White ABS panels cover the flanks of a cleaning robot. At each screw the panel's back stands off the cover behind it, and tightening the screw would bend the panel in. A support is needed there.

- Gap to fill: 4 mm, between two flat, parallel faces.
- The panel's flat around the screw is about 13 mm across.
- An M5 screw passes through the middle and clamps with up to about 500 N.
- The support must stay on the panel when that is taken off, so that nothing is lost in the depot.
- Eight per panel and two panels per robot make 4,800 a year. It should cost next to nothing.

The part only fills a gap in compression, so a plain disc with a hole is enough. I cut it from 4 mm ABS sheet. The sheet's thickness is the gap, and nothing needs machining. A moulded part would also be cheap at 4,800 a year, but it would need a tool for a shape that has no features.

ABS matches the panel, so the disc can be bonded to it with a solvent or glue that suits both, and it comes off with the panel.

The disc is 14 mm across, slightly more than the panel's flat, so it supports all of that. The 5.5 mm hole clears the M5 screw. That leaves about 109 mm² in contact with the panel's flat, and 500 N presses on it with under 5 N/mm², which ABS carries easily.

The part in CadQuery (millimetres):

```python
"""Panel boss."""

import cadquery as cq

CLEAR = {3: 3.4, 4: 4.5, 5: 5.5, 6: 6.6, 8: 9}  # ISO 273 clearance holes

PANEL_BOSS = 4

pad = (
    cq.Workplane("XY")
    .circle(14 / 2)
    .extrude(PANEL_BOSS)
    .faces(">Z")
    .workplane()
    .hole(CLEAR[5])
)

result = pad
```
